- Closes a servo motor's frame, carrying its rear bearing, brake and encoder. 6,000 a year.
- Distances run rearward from the frame's end; angles start at the horizontal. Seen from the motor's shaft end, x runs to the right, y up and angles anticlockwise.
- Frame: 160 mm bore, 178 mm across, fins at 7.5 mm pitch. M10 threads on a 184 mm circle at 60° and every 90° on; 5 mm dowel at x −40, y 80.
- Bearing: 62 x 16, from 31 to 47, sliding, with a 2.5 mm wave spring behind. Radial load 730 N.
- Brake: 149 mm across, with three ears on its front plate that reach a 152 mm circle, 72.2 mm bore, back at 42. Three M6 threads on a 135 mm circle at 60°, 180° and 300°, dowel at 0°. Torque 71 N m, heat 18.5 W.
- Its two plugs, at 8 and 23.5, are reached from above, under a 41 mm square lid 89 mm above the axis, centred at 21, with a gasket and four M3 screws at ±16.
- Encoder: flat face at 53 with a 49.7 mm spigot, M4 screws at ±39, four M3 on a 76 mm circle from 0°.
- Coolant spray; up to 90 °C.

Brake, bearing and encoder need one deep cup with many bosses, which is work for a die-cast A380 piece. The rear wall is 4.5 mm thick and the cup's side about 5.5.

The bearing must line up with the frame, so the 159.9 mm spigot and the bearing's seat are turned in one setting. The spigot carries an O-ring. The seat is 62.02 mm and grows some 0.05 mm more than the steel ring at 90 °C, so a second O-ring in a groove keeps the ring from creeping.

The bearing's boss also centres the brake, which rests on four bosses, one of them with a dowel. Bosses inside the wall let the encoder's threads end blind, so they can't leak. The brake's three M6 screws pass through the wall into the cup, so each needs a bonded seal washer under its head.

A 25 x 34 mm window reaches both plugs. Its pad is milled level for the lid.

Four bosses, 42 mm long, take the M10 screws from behind and are cored out to avoid thick metal. Eleven fins on each of three sides continue the frame's and shed the brake's heat.

The model, in CadQuery:

```python
"""Rear bracket. z = 0 is the frame's end, and z falls toward the rear.
REAR_BEARING_Z, REAR_SHOULDER, LID_Z, POLE_Z, FRAME_FRONT and FRAME_REAR count from the motor's mounting face, 176 mm ahead of the frame's end."""

import math
import cadquery as cq

PITCH = {2: 0.4, 3: 0.5, 4: 0.7, 5: 0.8, 6: 1.0, 10: 1.5, 12: 1.75}
TAP_DRILL = {2: 1.6, 3: 2.5, 4: 3.3, 5: 4.2, 6: 5.0, 10: 8.5, 12: 10.2}
CLEAR = {2: 2.2, 3: 3.4, 4: 4.5, 5: 5.5, 6: 6.6, 10: 11.0}
DIE_STOCK = 0.5


def polar(radius, angle):
    return radius * math.cos(math.radians(angle)), radius * math.sin(math.radians(angle))


def ring_of(radius, count, first=0):
    return [polar(radius, first + 360 * k / count) for k in range(count)]


def square_of(half):
    return [(half, half), (-half, half), (-half, -half), (half, -half)]


FLANGE_THICK = 18
TIE_R, TIE_ANGLE = 92, 60  # the M10 screws at both ends of the frame
TIE_HOLES = ring_of(TIE_R, 4, TIE_ANGLE)
DOWEL_AT = (-40, 80)
DOWEL_LONG = 12
DOWEL_CLEAR = 5.2
REAR_BEARING, REAR_BEARING_Z = (30, 62, 16, 40, 53), -223  # 6206
FRAME_FRONT, FRAME_LONG = -FLANGE_THICK, 158
FRAME_REAR = FRAME_FRONT - FRAME_LONG
FRAME_HALF = 89
SIDE_HALF = 55
TUBE_R = 85
FIN_PITCH = 7.5
FIN_GAPS = 14
SPIGOT_R, SPIGOT_LONG, SPIGOT_GROOVE, SPIGOT_GROOVE_R = 79.95, 6.5, (2, 4.7), 78.45
BRACKET_LONG, BRACKET_PLATE, BOSS_LONG, BOSS_WIDE, SPOT_FACE = 53, 5, 42, 27, 20
BRACKET_FIN, BRACKET_FINS, BRACKET_RIB_X, BRACKET_RIB_LONG = 3.6, 11, (-46.5, -29.5), 47
BRACKET_FLOOR, BRACKET_HOLE_R, BRAKE_SEAT_R, WAVE_GAP = -48.5, 25, 75, 2.5
BRACKET_PAD_R = 74
CREEP_GROOVE, CREEP_GROOVE_R = (-38, -40), 32.25  # an O-ring 62 x 1.5 keeps the rear bearing from creeping in its warm seat
LID = 41
LID_Z = -197
LID_HOLES = square_of(16)
LID_THREAD = 7
INSPECTION = (25, 34)  # reaches the brake's gap and both its sockets
BRAKE_BORE_R = 36.1
BRAKE_THICK = 30.5
POLE_Z = -187.5
BRAKE_CIRCLE_R = 67.5
BRAKE_HOLES, BRAKE_DOWEL_AT = ring_of(BRAKE_CIRCLE_R, 3, 60), polar(BRAKE_CIRCLE_R, 0)
COVER_HOLES, COVER_THREAD = square_of(39), 7.5
BASE_HOLES, BASE_THREAD = ring_of(38, 4), 7.5


def half_section(contour):
    """A third figure rounds its corner."""
    points = [corner[:2] for corner in contour]
    section = cq.Sketch().polygon([*points, points[0]])
    for r, z, radius in (corner for corner in contour if len(corner) == 3):
        section = section.vertices(cq.selectors.NearestToPointSelector((r, z, 0))).fillet(radius).reset()
    return section


def beyond(contour, z):
    """What a turning tool takes off: all between a contour and the plane at z."""
    return half_section([*contour, (contour[-1][0], z), (contour[0][0], z)])


def tube_section(inner, outer, z0, z1):
    return half_section([(inner, z0), (outer, z0), (outer, z1), (inner, z1)])


def turned(section):
    return cq.Workplane("XZ").placeSketch(section).revolve(360, (0, 0, 0), (0, 1, 0))


def rounded(width, height, radius):
    return cq.Sketch().rect(width, height).vertices().fillet(radius)


def level(z, x=0, y=0):
    return cq.Workplane("XY", origin=(x, y, z))


def face_top(y, z):
    """A workplane on a face that looks up, along y; its normal points into the metal."""
    return cq.Workplane("XZ", origin=(0, y, z))


def drill_depth(size, thread):
    return thread + 1.6 * PITCH[size]


def drilled(face, places, diameter, depth):
    """Cutters for round holes, along the face's normal."""
    return face.pushPoints(places).circle(diameter / 2).extrude(depth)


def tapped(face, places, size, depth):
    """Cutters for a blind tapped hole at each place."""
    return drilled(face, places, size, depth).union(drilled(face, places, TAP_DRILL[size], drill_depth(size, depth)))


def spigot_groove(face, way):
    return tube_section(SPIGOT_GROOVE_R, SPIGOT_R + 1, *(face + way * z for z in SPIGOT_GROOVE))


REAR_SHOULDER = REAR_BEARING_Z + REAR_BEARING[2]
BRAKE_SEAT, REAR_SEAT, REAR_BOSS_TOP = POLE_Z - BRAKE_THICK - FRAME_REAR, REAR_BEARING_Z - WAVE_GAP - FRAME_REAR, REAR_SHOULDER - FRAME_REAR + 2
BRAKE_PILOT_R, REAR_BORE_R = BRAKE_BORE_R - 0.15, 62.02 / 2  # the rear bearing slides in its seat
BRACKET_FACE = [(110, 0), (SPIGOT_R, 0), (SPIGOT_R, SPIGOT_LONG - 0.5), (SPIGOT_R - 0.5, SPIGOT_LONG), (75, SPIGOT_LONG)]
BRACKET_BORE = [(REAR_BORE_R + 0.8, REAR_BOSS_TOP + 0.3), (REAR_BORE_R, REAR_BOSS_TOP - 1), (REAR_BORE_R, REAR_SEAT), (BRACKET_HOLE_R, REAR_SEAT), (BRACKET_HOLE_R, -BRACKET_LONG - 1)]
BRACKET_BACK = [(BRACKET_PAD_R + 1.5, -BRACKET_LONG), (BRACKET_HOLE_R - 2, -BRACKET_LONG)]


def inspection_core():
    return face_top(FRAME_HALF + 2, LID_Z - FRAME_REAR).placeSketch(rounded(*INSPECTION, 4)).extrude(19, taper=2.5)


def boss_cores():
    """The M10 screw holes, each with a pocket that thins its boss; cores for the dowels' and the brake screws' holes, which are drilled out later;
    and two more that thin the metal beside the frame's dowel."""
    cores = level(1).polarArray(84.8, TIE_ANGLE + 1, 360, 4).slot2D(22, 7, 90).extrude(4 - BOSS_LONG, taper=1.5)
    for x, y in TIE_HOLES:
        cores = cores.union(cq.Solid.makeCone(CLEAR[10] / 2, CLEAR[10] / 2 + 0.9, BOSS_LONG + 2, cq.Vector(x, y, -BOSS_LONG - 1), cq.Vector(0, 0, 1)))
    for place in ((*DOWEL_AT, 1), *[(*polar(84.3, a), 1) for a in (114, 120)], *[(x, y, BRAKE_SEAT + 1) for x, y in (*BRAKE_HOLES, BRAKE_DOWEL_AT)]):
        cores = cores.union(cq.Solid.makeCone(2.3, 1.9, DOWEL_LONG / 2 + 1.5, cq.Vector(*place), cq.Vector(0, 0, -1)))
    return cores


def bracket_casting():
    root, top = 1 - BRACKET_PLATE, SPIGOT_LONG + DIE_STOCK
    boss_long = BOSS_LONG + DIE_STOCK - BRACKET_PLATE + 1

    fin_from, fin_to = 53.5, FRAME_HALF - 2.5
    side = (
        level(root)
        .pushPoints([((fin_from + fin_to) / 2, (FIN_GAPS / 2 - k) * FIN_PITCH) for k in range(BRACKET_FINS)])
        .rect(fin_to - fin_from, BRACKET_FIN)
        .extrude(1 - boss_long, taper=1)
    )
    fins = side
    for turn in (180, 270):
        fins = fins.union(side.rotate((0, 0, 0), (0, 0, 1), turn))
    fins = fins.intersect(turned(half_section([(0, 0), (103, 0), (92, -BOSS_LONG), (0, -BOSS_LONG)])))

    # A plate of the frame's outline, and the cup for the brake
    casting = level(DIE_STOCK).placeSketch(rounded(2 * FRAME_HALF, 2 * SIDE_HALF, 1.5)).extrude(-BRACKET_PLATE - DIE_STOCK, taper=1)
    casting = casting.union(level(DIE_STOCK).placeSketch(rounded(2 * SIDE_HALF, 2 * FRAME_HALF, 1.5)).extrude(-BRACKET_PLATE - DIE_STOCK, taper=1))
    casting = casting.union(turned(half_section([
        (0, top), (80.4, top), (80.7, DIE_STOCK), (TUBE_R, DIE_STOCK), (TUBE_R - 0.2, -BRACKET_PLATE), (82.5, -BRACKET_PLATE, 1), (81.3, -46),
        (77, 0.6 - BRACKET_LONG), (BRACKET_PAD_R + 0.5, 0.6 - BRACKET_LONG), (BRACKET_PAD_R, -BRACKET_LONG - DIE_STOCK), (0, -BRACKET_LONG - DIE_STOCK)])))
    casting = casting.union(fins)

    # screw bosses
    boss = (
        level(root, FRAME_HALF - 0.2 - 32 / 2, 0.2 - SIDE_HALF + BOSS_WIDE / 2)
        .placeSketch(rounded(32, BOSS_WIDE, 2))
        .extrude(-boss_long, taper=1)
    )
    for turn in (0, 90, 180, 270):
        casting = casting.union(boss.rotate((0, 0, 0), (0, 0, 1), turn))

    # the rib beside the lid
    rib_x = sum(BRACKET_RIB_X) / 2
    casting = casting.union(
        level(root, rib_x, FRAME_HALF - 0.2 - 28 / 2)
        .placeSketch(rounded(BRACKET_RIB_X[1] - BRACKET_RIB_X[0], 28, 2))
        .extrude(BRACKET_PLATE - 1 - BRACKET_RIB_LONG, taper=1.5)
    )
    # cored out from the rear
    casting = casting.cut(
        level(-BRACKET_RIB_LONG, rib_x, 78.7)
        .slot2D(3.6 + 9, 9, 90)
        .workplane(offset=BRACKET_RIB_LONG - 9)
        .slot2D(3.6 + 7, 7, 90)
        .loft()
    )

    # the lid's pad
    casting = casting.union(level(DIE_STOCK, 0, FRAME_HALF + 1.1 - 16 / 2).rect(LID + 3, 16).extrude(-LID - 2.5, taper=1))

    # The room inside, with the bearing's boss and the bosses on its floor
    casting = casting.cut(turned(half_section([
        (0, top), (76.9, top), (75.8, BRACKET_FLOOR, 3), (37, BRACKET_FLOOR, 1.5), (36.3, REAR_BOSS_TOP), (30.7, REAR_BOSS_TOP),
        (30.2, REAR_SEAT + DIE_STOCK), (24.6, REAR_SEAT + DIE_STOCK), (24.3, -BRACKET_LONG - 1), (0, -BRACKET_LONG - 1)])))
    for places, radius, high in (([*BRAKE_HOLES, BRAKE_DOWEL_AT], 6.5, DIE_STOCK), (COVER_HOLES, 4.5, -0.5), (BASE_HOLES, 4, -0.5)):
        casting = casting.union(
            level(BRACKET_FLOOR - 0.5).pushPoints(places).circle(radius).extrude(BRAKE_SEAT + high - BRACKET_FLOOR + 0.5, taper=3)
        )
    return casting.cut(inspection_core()).cut(boss_cores())


back = level(-BRACKET_LONG)
bracket = (
    bracket_casting()
    .cut(turned(beyond(BRACKET_FACE, 10)))
    .cut(turned(beyond([*BRACKET_BORE, (0, BRACKET_BORE[-1][1])], 0)))
    .cut(turned(beyond(BRACKET_BACK, -60)))
    .cut(turned(spigot_groove(0, 1)))
    .cut(turned(tube_section(REAR_BORE_R - 1, CREEP_GROOVE_R, *CREEP_GROOVE)))
    .cut(turned(tube_section(BRAKE_PILOT_R, BRAKE_SEAT_R, BRAKE_SEAT, 0)))
    .cut(drilled(level(-BOSS_LONG - 1), TIE_HOLES, SPOT_FACE, 1))  # spot faces
    .cut(drilled(back, BRAKE_HOLES, CLEAR[6], 12))
    .cut(tapped(back, COVER_HOLES, 4, COVER_THREAD))
    .cut(tapped(back, BASE_HOLES, 3, BASE_THREAD))
    .cut(drilled(level(0), [DOWEL_AT], DOWEL_CLEAR, -DOWEL_LONG / 2 - 1))
    .cut(drilled(level(BRAKE_SEAT), [BRAKE_DOWEL_AT], DOWEL_CLEAR, -DOWEL_LONG / 2 - 1))
    # the lid's pad is milled level with the frame
    .cut(level(0, 0, FRAME_HALF).box(LID + 6, 3, 2 * BRACKET_LONG, centered=(True, False, True)))
    .cut(tapped(face_top(FRAME_HALF, LID_Z - FRAME_REAR), LID_HOLES, 3, LID_THREAD))
)

result = bracket
```
